Inner half of a toy robot's left gearbox. Coordinates in mm from the wheel axis: x rearward and rising 5°, y up at right angles to it, z outward from the toy's middle.

- Motor: 20 high, 15 over flats facing x, 25 long; axis (-45.9, 8.5), front face z 27.7. Tail boss 10 across, 2 long; solder tabs on the +x flat.
- Steel pins, 2 mm: (-33.4, 8.5), (-22.8, 1.0), (-12.1, 8.5), starting at z 21, 17.2, 12.4. Their gears start at z 25.5, 21.7, 15.9.
- Output journal: 11 across, z 3.4 to 8.4, 85 rpm; above it a 10.2 mm spring, then a 22.7 mm gear from z 16.4.
- Cover: meets at z 22; 2.2 mm screws at (-56, -9.3), (-23, 20), (10.2, 12.3).
- Opposite case: meets at z 0; tapered sockets, 3.15 mm near the mouth, at (-31, -4), (2, 15.5).
- M3 bolts pass at (-12, -13.4), (11.8, -11.8).
- Two 1.3 mm motor wires leave rearward and get tugged.
- Gear load 14 N; 100,000 a year.

Everything enters along z, so the case is an ABS moulding parted at the cover's seam, without slides. A 1.7 mm floor at z 13 divides it: gear room above, hollow skirt below that stands on the opposite case. This keeps the walls thin over a 22 mm depth.

The motor drops into a pocket with 0.05 mm a side at its foot, deep enough to hold it square, with a slot for its tabs. Each pin stands in a 2.04 mm hole in a boss that ends 0.2 mm under its gear; the two taller bosses are cored from below against sink marks. A closed cup with an 11.2 mm bore carries the output journal.

Three 4.2 mm spigots round the screw holes rise 1 mm above the seam and locate the cover. Two 3 mm pegs reach 2.5 mm into the opposite case, so the M3 bolts only clamp. The rear wall has a 1 mm notch that pinches the 1.3 mm wires before a tug reaches the solder.

CAD program (CadQuery, mm):

```python
"""Left gear case."""

import math
import cadquery as cq

WALL = 1.7
RIB = 1.2
DRAFT = 1.0
SEAT_DRAFT = 0.6
PLAY = 0.2
ROOT_R = 0.5
SMALL_PILOT = 1.7
SMALL_BOSS = 4.6
M3_CLEAR = 3.4
CASE_REAR = 14
CASE_OUTLINE = [(-59.5, -11.5), (-14, -11.5), (-8, -14), (CASE_REAR, -14), (CASE_REAR, 21.5), (-59.5, 21.5)]
CASE_EARS, EAR_D = [(-56, -9.3), (-23, 20), (10.2, 12.3)], 8.6
TIE_EARS = [(-12, -13.4), (11.8, -11.8)]
TIE_EAR_D = 10.2
CASE_PEGS, PEG_D, PEG_L = [(-31, -4), (2, 15.5)], 3, 2.5
CASE_FLOOR = 13
CASE_SEAM = 22
CASE_WIRE_W = 11
FINE = 0.5
COARSE = 0.8
ZIGZAG = 35
MOTOR_TEETH, WHEEL_TEETH, PINION_TEETH, LAST_TEETH, OUTPUT_TEETH = 10, 40, 12, 10, 27  # 120 to 1
WHEEL_T = 2.5
PINION_L = 4.5
LAST_L = 6.5
GEAR_Z = (30, 26.2, 22.4)
OUTPUT_Z = 16.4
PIN_D = 2
PIN_L = 16
PIN_FLOAT = 0.3
SPRING_FITTED = 8
CAP_D = 11
CAP_FOOT = 3.4
MOTOR_D = 20
MOTOR_FLATS = 15
MOTOR_L = 25
MOTOR_FACE = 27.7
WIRE_D, WIRE_GRIP = 1.3, 1  # a motor wire, and the width of the notch that pinches it


def slope(angle):
    return math.tan(math.radians(angle))


def polar(r, angle, centre=(0, 0)):
    return centre[0] + r * math.cos(math.radians(angle)), centre[1] + r * math.sin(math.radians(angle))


def inset(points, by):
    """The counterclockwise polygon with every side moved inward."""
    corners = [cq.Vector(*p) for p in points]
    inward = [cq.Vector(0, 0, 1).cross(b - a).normalized() for a, b in zip(corners, corners[1:] + corners[:1])]
    moved = [c + (m + n) * (by / (1 + m.dot(n))) for c, m, n in zip(corners, inward[-1:] + inward, inward)]
    return [(p.x, p.y) for p in moved]


def prism(z0, z1, wall=0):
    """The case outline less the wall, extruded from z0, where it has its size; it narrows toward z1."""
    points = inset(CASE_OUTLINE, wall)
    sketch = cq.Sketch().polygon(points + points[:1]).vertices().fillet(3 - wall)
    return cq.Workplane("XY", origin=(0, 0, z0)).placeSketch(sketch).extrude(z1 - z0, taper=SEAT_DRAFT)


def post(d, z0, z1, draft=DRAFT, at=((0, 0),)):
    """Round bosses or holes, d across at z0, that narrow by the draft toward z1."""
    height = abs(z1 - z0)
    foot, way = cq.Vector(0, 0, z0), cq.Vector(0, 0, math.copysign(1, z1 - z0))
    if draft:
        solid = cq.Solid.makeCone(d / 2, d / 2 - height * slope(draft), height, foot, way)
    else:
        solid = cq.Solid.makeCylinder(d / 2, height, foot, way)
    return cq.Workplane("XY").pushPoints(list(at)).eachpoint(lambda loc: solid.moved(loc), True)


def pilot(d, z0, z1, draft=SEAT_DRAFT, at=(0, 0)):
    """A cored hole, d across halfway down, with a lead-in at z0."""
    mouth = d + abs(z1 - z0) * slope(draft)
    lead_in = post(mouth + 0.6, z0, z0 + math.copysign(0.4, z1 - z0), 45, [at])
    return post(mouth, z0, z1, draft, [at]).union(lead_in)


def can(more, z0, z1, draft=SEAT_DRAFT):
    """The flatted round of the motor, larger by more all round at z0, that narrows by the draft toward z1."""
    d, flat = MOTOR_D + 2 * more, MOTOR_FLATS / 2 + more
    end = flat - abs(z1 - z0) * slope(draft)
    slab = (
        cq.Workplane("XZ")
        .polyline([(-flat, z0), (flat, z0), (end, z1), (-end, z1)])
        .close()
        .extrude(2 * d, both=True)
    )
    return post(d, z0, z1, draft).intersect(slab).translate((*MOTOR_AT, 0))


def slot(length, width, z0, z1, at):
    """A rectangular hole that has its size at z0 and widens toward z1."""
    more = 2 * abs(z1 - z0) * slope(SEAT_DRAFT)
    return (
        cq.Workplane("XY", origin=(*at, z1))
        .rect(length + more, width + more)
        .extrude(z0 - z1, taper=SEAT_DRAFT)
    )


MESHES = [(MOTOR_TEETH, WHEEL_TEETH, FINE), (PINION_TEETH, WHEEL_TEETH, FINE), (PINION_TEETH, WHEEL_TEETH, FINE), (LAST_TEETH, OUTPUT_TEETH, COARSE)]
MESH_WAYS = [0, -ZIGZAG, ZIGZAG, -ZIGZAG]
CAP_TOP = OUTPUT_Z - SPRING_FITTED


def gear_train():
    """Axis of the motor, the three compound gears and the output."""
    train = [(0, 0)]
    for (small, large, module), way in zip(MESHES[::-1], MESH_WAYS[::-1]):
        train = [polar(module * (small + large) / 2, way + 180, train[0])] + train
    return train


TRAIN = gear_train()
MOTOR_AT, PINS = TRAIN[0], TRAIN[1:4]
GEAR_FOOT = [z - length for z, length in zip(GEAR_Z, (PINION_L, PINION_L, LAST_L))]
PIN_Z = [(foot + z + WHEEL_T - PIN_L) / 2 for foot, z in zip(GEAR_FOOT, GEAR_Z)]


def case_body(z0, z1, wall=0):
    """The outline of case and cover with its five ears, drafted from z0."""
    body = prism(z0, z1, wall)
    for ears, d in ((CASE_EARS, EAR_D), (TIE_EARS, TIE_EAR_D)):
        body = body.union(post(d - 2 * wall, z0, z1, SEAT_DRAFT, ears))
    return body


def case_room(z1):
    """The room for the gears, from the seam."""
    room = prism(CASE_SEAM, z1, WALL).faces("<Z").edges().fillet(ROOT_R)
    for ears, d in ((CASE_EARS, EAR_D), (TIE_EARS, TIE_EAR_D)):
        room = room.cut(post(d - 1.2, CASE_SEAM, z1, -SEAT_DRAFT, ears))
    return room


def gear_case():
    """What both hands share; they stand foot to foot."""
    back, foot = MOTOR_FACE - MOTOR_L, 0
    case = (
        case_body(CASE_SEAM, foot)
        .cut(case_room(CASE_FLOOR))
        .cut(case_body(foot, CASE_FLOOR - WALL, WALL - 0.1))
    )
    # pocket for a size 130 motor
    case = (
        case.union(can(WALL, CASE_FLOOR, foot + 1))
        .union(can(WALL, CASE_FLOOR, CASE_SEAM - 2))
        .cut(can(0.05, back, CASE_SEAM, -SEAT_DRAFT))
        .cut(post(10.2, back, 0, 0, [MOTOR_AT]))
        .cut(slot(3, 7.4, foot, CASE_SEAM, (MOTOR_AT[0] + MOTOR_FLATS / 2 + 0.7, MOTOR_AT[1])))
    )
    for centre, top, end in zip(PINS, GEAR_FOOT, PIN_Z):
        case = case.union(post(PIN_D + 2.2, top - PLAY, CASE_FLOOR, -SEAT_DRAFT, [centre]))
        case = case.cut(pilot(PIN_D + 0.04, top - PLAY, end - PIN_FLOAT, 0, centre))
        if end > CASE_FLOOR + WALL:
            case = case.cut(post(PIN_D + 0.2, CASE_FLOOR - WALL, end - RIB, DRAFT, [centre]))
    # cup for the output journal
    case = (
        case.union(post(CAP_D + 2 * WALL, CASE_FLOOR, CAP_FOOT - PLAY - WALL, SEAT_DRAFT))
        .cut(post(CAP_D + PLAY, CAP_TOP, CAP_FOOT - PLAY, SEAT_DRAFT))
        .cut(post(CAP_D + PLAY, CAP_TOP, CASE_FLOOR, -SEAT_DRAFT))
        .cut(post(CAP_D + 1.2, CASE_FLOOR, CASE_FLOOR - 0.5, 45))
    )
    for ear in CASE_EARS:
        case = case.union(post(SMALL_BOSS - 0.4, CASE_SEAM, CASE_SEAM + 1, 5, [ear]))
        case = case.cut(pilot(SMALL_PILOT, CASE_SEAM + 1, CASE_FLOOR - WALL, at=ear))
    return (
        case.cut(post(TIE_EAR_D - 2 * WALL - 0.6, CASE_FLOOR - WALL, CASE_SEAM - WALL, SEAT_DRAFT, TIE_EARS))
        .cut(post(M3_CLEAR, CASE_FLOOR, CASE_SEAM, 0, TIE_EARS))
        .cut(slot(6, WIRE_GRIP, 3 * WIRE_D, 0, (CASE_REAR, CASE_WIRE_W)))
    )


result = (
    gear_case()
    .union(post(PEG_D + 0.25, CASE_FLOOR - WALL, 0.4 - PEG_L, SEAT_DRAFT, CASE_PEGS))
    .union(post(PEG_D - 0.05, 0.4 - PEG_L, -PEG_L, 45, CASE_PEGS))
)
```
